- Closes the front of an actuator's hollow rod and carries the customer's clevis or coupling.
- Datum: the rod's front face. Behind it the rod has an M40 x 1.5 internal thread, 28 mm deep; outside it measures 50 mm and slides through a wiper.
- Customer's side: M20 x 1.5 external thread, long enough for a clevis and a 10 mm jam nut.
- A fitter must be able to hold it with an open spanner, also with the rod fully in, when the actuator's nose ends 16 mm behind the datum.
- Push and pull of 6.4 kN, and 200 N across the tip.
- Indoors, dry, but outside the seals. 500 a year.

The tip's thread has the weakest section. At its relief, 17.7 mm across, 6.4 kN gives 26 MPa and the side load, 200 N x 36 mm, adds 13 MPa. C45 carries that easily, and zinc plating protects it outside the seals.

The part is turned and threaded from bar at both ends. A plug, 22 mm long, screws into the rod until a collar as wide as the rod lies on its face; the collar takes the push and the thread takes the pull. The collar is 3 mm thick. Ahead of it stands a neck of 25 mm with two milled flats, 22 mm apart and 13 mm long, which stay in front of the nose at every position.

The M20 x 1.5 stud is 36 mm long, so 26 mm remain for the clevis beside the jam nut. Reliefs behind both threads let them pull up to their shoulders.

The part in CadQuery (millimetres):

```python
"""Rod end."""

import cadquery as cq

LEAD_IN = 0.5
RELIEF_W, RELIEF = 3.15, 2.3  # relief groove of both threads: width, and less on the diameter
ROD_D = 50
ROD_PLAY, CHROME = 0.04, 0.02  # f7 over its hard chrome
PLUG_M = 40
PLUG_L = 22
END_COLLAR_T, NECK_D, NECK_L, NECK_FLATS = 3, 25, 13, 22
STUD_M, STUD_L = 20, 36  # the M20 x 1.5 of ISO 15552, but 4 shorter than the standard's
NECK_Z = -END_COLLAR_T - NECK_L
ROD_OD = ROD_D - ROD_PLAY - 2 * CHROME
END_FRONT = [(STUD_M - 3, NECK_Z - STUD_L), (STUD_M, NECK_Z - STUD_L + 1.5), (STUD_M, NECK_Z), (NECK_D - 2, NECK_Z),
             (NECK_D, NECK_Z + 1), (NECK_D, -END_COLLAR_T), (ROD_OD - 2 * LEAD_IN, -END_COLLAR_T),
             (ROD_OD, LEAD_IN - END_COLLAR_T)]
END_PLUG = [(ROD_OD, 0), (PLUG_M, 0), (PLUG_M, PLUG_L - 1), (PLUG_M - 2, PLUG_L)]


def revolved(outline):
    """The outline of diameters and heights, revolved about z."""
    points = [(d / 2, z) for d, z in outline]
    return cq.Workplane("XZ").polyline(points).close().revolve(360, (0, 0, 0), (0, 1, 0))


def ring(outer, inner, z0, z1):
    return revolved([(outer, z0), (outer, z1), (inner, z1), (inner, z0)])


flats = (
    cq.Workplane("XY", origin=(0, 0, NECK_Z))
    .rarray(NECK_FLATS + NECK_D, 1, 2, 1)
    .rect(NECK_D, NECK_D)
    .extrude(NECK_L)
)

result = (
    revolved([(0, NECK_Z - STUD_L), *END_FRONT, *END_PLUG, (0, PLUG_L)])
    .cut(ring(STUD_M, STUD_M - RELIEF, NECK_Z - RELIEF_W, NECK_Z))
    .cut(ring(PLUG_M, PLUG_M - RELIEF, 0, RELIEF_W))
    .cut(flats)
)
```
